- Job: joins a cable's ring lug to a circuit board in an EV charger, so that an electrician can undo it with a screwdriver.
- Datum: top of the board, 1.6 mm thick. It has four plated 2.4 mm holes at ±2.8 mm by ±6.4 mm from the terminal's centre, for soldering.
- Screw: M4 x 6 from above, through a 0.5 mm spring washer and a 0.8 mm lug. Its end must stay at least 1 mm off the board.
- Current: 16 A without limit.
- The next pole's terminal is 20 mm away in the 2.8 mm direction; keep 6 mm or more between them.
- Six per charger, 180,000 a year.

At 180,000 a year a strip-fed stamping beats a turned post, and it brings its own solder legs. Brass C260 conducts, draws and bends well; tin plating makes it solder.

The shape is a bridge of 1.2 mm sheet, 14 mm long, 12 wide and 7 high. That leaves 8 mm to the next pole. The screw's end comes 2.3 mm above the board.

A plain tapped hole would have 1.2 mm of thread, under two pitches of M4. I draw a collar downwards, which makes the thread 2.5 mm long, about three and a half pitches.

Four legs, 1.8 x 1.2 mm, pass through the board and stand 1.4 mm out below. Together they have 8.6 mm² of section, so 16 A is under 2 A/mm², and their spread resists the screw's torque. The bends have an inner radius of one thickness.

The model, in OpenSCAD:

```openscad
// Terminal.

$fn = 96;

TERMINAL_W = 12;
TERMINAL_SPAN = 14;
TERMINAL_H = 7;
TERMINAL_T = 1.2;
TERMINAL_TAP = 4;
COLLAR_H = 1.3;
LEG_W = 1.8;
LEG_LENGTH = 3;
LEG_PITCH = [5.6, TERMINAL_SPAN - TERMINAL_T];
eps = 0.01;

module rod(d, z0, z1) {
    translate([0, 0, z0])
        cylinder(d = d, h = z1 - z0);
}

module rounded_rectangle(w, h, r) {
    offset(r = r)
        square([w - 2 * r, h - 2 * r], center = true);
}

module bridge_profile() {
    intersection() {
        difference() {
            rounded_rectangle(TERMINAL_SPAN, 2 * TERMINAL_H, 2 * TERMINAL_T);
            rounded_rectangle(TERMINAL_SPAN - 2 * TERMINAL_T, 2 * (TERMINAL_H - TERMINAL_T), TERMINAL_T);
        }
        // upper half only
        translate([-TERMINAL_SPAN / 2 - 1, 0])
            square([TERMINAL_SPAN + 2, TERMINAL_H + 1]);
    }
}

module terminal() {
    difference() {
        union() {
            rotate([90, 0, 90])
                linear_extrude(TERMINAL_W, center = true)
                    bridge_profile();
            // legs, run slightly up into the walls
            for (x = [-1, 1], y = [-1, 1])
                translate([x * LEG_PITCH[0] / 2 - LEG_W / 2,
                           y * LEG_PITCH[1] / 2 - TERMINAL_T / 2,
                           -LEG_LENGTH])
                    cube([LEG_W, TERMINAL_T, LEG_LENGTH + eps]);
            rod(TERMINAL_TAP + TERMINAL_T, TERMINAL_H - TERMINAL_T - COLLAR_H, TERMINAL_H);
        }
        rod(TERMINAL_TAP, 0, TERMINAL_H + eps);
    }
}

terminal();
```
